One hundred times a year, a robot arm's turret needs a removable cover over the round opening through which its pan drive is serviced. The opening is 122 mm across in a flat wall, with four M3 threads on a 134 mm circle, at 45° to the horizontal. The cover also carries the controls with which an attendant frees the arm after a stop: three push buttons, one for each large joint, and a key switch. Each has a 16 mm barrel with 15 mm of thread and a nut 18 mm across flats and 3 mm thick; the buttons' guard collars are 22 mm across and the key switch's head 19 mm. Fingers press with about 20 N, indoors.

This is a flat disc with holes, so I laser cut it from ABS sheet that is coloured right through and needs no paint. A scratched cover is then cheap to replace.

At 146 mm across it overlaps the wall by 12 mm all round, and 4.3 mm of plastic remains outside each screw hole. The three buttons stand in a row through the centre, 26 mm apart, which leaves 4 mm between their collars and 5 mm between the corners of their nuts. The key switch sits alone, 30 mm below the middle button. All four nuts lie well inside the opening.

On a plain cover nothing tells which of the three like buttons frees which joint, and the wrong one can let the arm sink on whoever stands under it. So the laser also engraves PAN, SHOULDER and ELBOW 3 mm above the collars, from left to right as seen from outside, in letters about 3 mm high and 0.3 mm deep that are then filled with white. SHOULDER, the longest, takes about 24 mm and stays nearly 7 mm clear of ELBOW.

The sheet is 3 mm thick. As a plain disc resting on the opening's rim it bows by about 0.7 mm under a 20 N press at the centre, a little more with its holes. The barrels' 15 mm threads have ample length left for the nuts.

The part in build123d (millimetres):

```python
"""Service cover."""

import math
from build123d import *

def sin(angle):
    return math.sin(math.radians(angle))


def cos(angle):
    return math.cos(math.radians(angle))


def polar(radius, angle):
    return radius * cos(angle), radius * sin(angle)


def bolt_circle(diameter, count, start=None):
    """Evenly spaced points, half a step off the x axis unless a start angle is given."""
    start = 180 / count if start is None else start
    return [polar(diameter / 2, start + 360 * k / count) for k in range(count)]


SHEET = 3
CLEARANCE = {3: 3.4, 4: 4.5, 5: 5.5}
BUTTON = dict(barrel=16, thread=15, head=19, head_thick=2, cap=12, collar=(22, 14, 7), depth=26, tabs=7, nut=18, nut_thick=3)  # the guard collar's outside, bore and height
BUTTONS, KEY_SWITCH = [(-26, 0), (0, 0), (26, 0)], (0, -30)  # they let the brakes of swing, shoulder and elbow go, once the key is turned
BUTTON_NAMES = ["PAN", "SHOULDER", "ELBOW"]  # in the order of the buttons; engraved, then filled with white
NAME_SIZE, NAME_RISE, NAME_DEPTH = 4.3, 15.5, 0.3  # capitals of this type size are about 3 mm high
HATCH_RADIUS = 73
HATCH_SCREWS = bolt_circle(134, 4)
CUT = Mode.SUBTRACT

with BuildPart() as cover:
    with BuildSketch():
        Circle(HATCH_RADIUS)
        with Locations(*HATCH_SCREWS):
            Circle(CLEARANCE[3] / 2, mode=CUT)
        with Locations(*BUTTONS, KEY_SWITCH):
            Circle(BUTTON["barrel"] / 2 + 0.1, mode=CUT)
    extrude(amount=SHEET)
    with BuildSketch(Plane.XY.offset(SHEET)):  # the outside
        for name, (x, y) in zip(BUTTON_NAMES, BUTTONS):
            with Locations((x, y + NAME_RISE)):
                Text(name, font_size=NAME_SIZE)
    extrude(amount=-NAME_DEPTH, mode=CUT)

result = cover.part
```
